- Shoe for the landing leg of a 17 kg unmanned helicopter that lands on grass, gravel and concrete.
- Datum: the point on the ground below the middle of the leg.
- The leg is a flat aluminium strip, upright, 32.5 mm wide fore and aft and 6 mm thick. It ends 6 mm above the ground.
- The leg has two 4.5 mm cross holes 0.25 mm aft of its middle line, 15 and 37 mm above the ground.
- A hard landing puts 570 N on each foot.
- The leg's end must not touch the ground, and nothing on the foot's outer side may catch in grass.
- A worn foot is changed in the field with hand tools.
- 60 a year.

The load comes straight down the leg, so the foot keeps 6 mm of solid nylon under its end. There 570 N on 32.5 × 6 mm is 2.9 MPa, which PA12 bears easily. It is also softer than the leg and wears in its place.

The leg slides into a slot with 0.15 mm of play on each face and is held by two M4 bolts with nuts. Heads and nuts sit in 13 mm wells. The outer side, with the heads, stays smooth; on the inner side the bolt ends stand out by 2.5 mm. Between slot and well 3.35 mm of nylon is clamped.

The outline is 74 mm high, with an 86 mm sole that reaches further aft than forward. The heel carries little, so it is hollow and open below, with 3 mm side walls. Corners are rounded to 3 mm and side edges chamfered by 1.5 mm. Powder printing makes slot, wells and hollow in one piece without a mould.

The model, in build123d:

```python
"""Main foot. X runs aft, Z up from the ground; the origin lies 83.25 mm aft of the brief's datum."""

import math
from build123d import *

RIGHT = (0, 1, 0)
SIDES = (-1, 1)
BASE = (Align.CENTER, Align.CENTER, Align.MIN)
CUT = Mode.SUBTRACT
CLEAR = {2.2: 2.5, 2.5: 2.9, 3: 3.4, 4: 4.5}
GAP = 0.3  # play at the leg's front and rear edges
BOW_T = 6
BOW_END_Z = 6
BOW_X_FOOT = (-99.5, -67)
FOOT_OUTLINE = [(-110, 0), (-24, 0), (-24, 12), (-62, 74), (-103, 74), (-119, 21), (-119, 5)]
FOOT_T, FOOT_SCREWS, FOOT_SEAT, FOOT_SEAT_D = 22, [(-83, 37), (-83, 15)], 6.5, 17


def facing(at, way, x=None):
    return Plane(tuple(at), x_dir=x, z_dir=tuple(way)).location


def at_y(spots, y):
    return [(x, y, z) for x, z in spots]


def profile(points, radius=0, inner=0):
    """A polygon whose outside corners are rounded to radius, and its inside ones to inner."""
    turn = lambda a, b, c: (b[0] - a[0]) * (c[1] - b[1]) - (b[1] - a[1]) * (c[0] - b[0])
    if sum(turn((0, 0), a, b) for a, b in zip(points, points[1:] + points[:1])) < 0:
        points = points[::-1]
    with BuildSketch(mode=Mode.PRIVATE) as sketch:
        Polygon(*points, align=None)
        for r, sign in ((inner, -1), (radius, 1)):
            corners = [b for a, b, c in zip(points[-1:] + points, points, points[1:] + points[:1]) if sign * turn(a, b, c) > 0]
            if r and corners:
                fillet([v for v in sketch.vertices() if any(math.dist((v.X, v.Y), p) < 1e-6 for p in corners)], r)
    return sketch.sketch


def slab(points, y0, y1, radius=0, mode=Mode.ADD):
    """A side outline (x, z) from y0 to y1."""
    extrude(Plane.XZ.offset(-y0) * profile(points, radius), amount=y1 - y0, dir=RIGHT, mode=mode)


def block(x, y, z, mode=Mode.ADD):
    with Locations((min(x), min(y), min(z))):
        Box(abs(x[1] - x[0]), abs(y[1] - y[0]), abs(z[1] - z[0]), align=Align.MIN, mode=mode)


def boss(spots, way, d, length, mode=Mode.ADD):
    with Locations(*[facing(p, way) for p in spots]):
        Cylinder(d / 2, length, align=BASE, mode=mode)


def hole(spots, way, d, depth):
    boss(spots, way, d, depth, CUT)


def sink(spots, way, d, depth):
    with Locations(*[facing(p, way) for p in spots]):
        Cone(d / 2, d / 2 - depth, depth, align=BASE, mode=CUT)


with BuildPart() as foot:
    slab(FOOT_OUTLINE, -FOOT_T / 2, FOOT_T / 2, 3)
    chamfer([e for f in foot.faces().filter_by(Axis.Y) for e in f.edges()], 1.5)
    block((BOW_X_FOOT[0] - GAP, BOW_X_FOOT[1] + GAP), (-BOW_T / 2 - 0.15, BOW_T / 2 + 0.15), (BOW_END_Z, 80), CUT)
    slab([(-61, -1), (-32, -1), (-32, 11), (-61, 57)], -FOOT_T / 2 + 3, FOOT_T / 2 - 3, mode=CUT)  # hollow heel
    hole(at_y(FOOT_SCREWS, -FOOT_T), RIGHT, CLEAR[4], 2 * FOOT_T)
    for s in SIDES:
        hole(at_y(FOOT_SCREWS, s * FOOT_SEAT), (0, s, 0), FOOT_SEAT_D - 4, FOOT_T)
        sink(at_y(FOOT_SCREWS, s * FOOT_T / 2), (0, -s, 0), FOOT_SEAT_D, 2)

result = foot.part
```
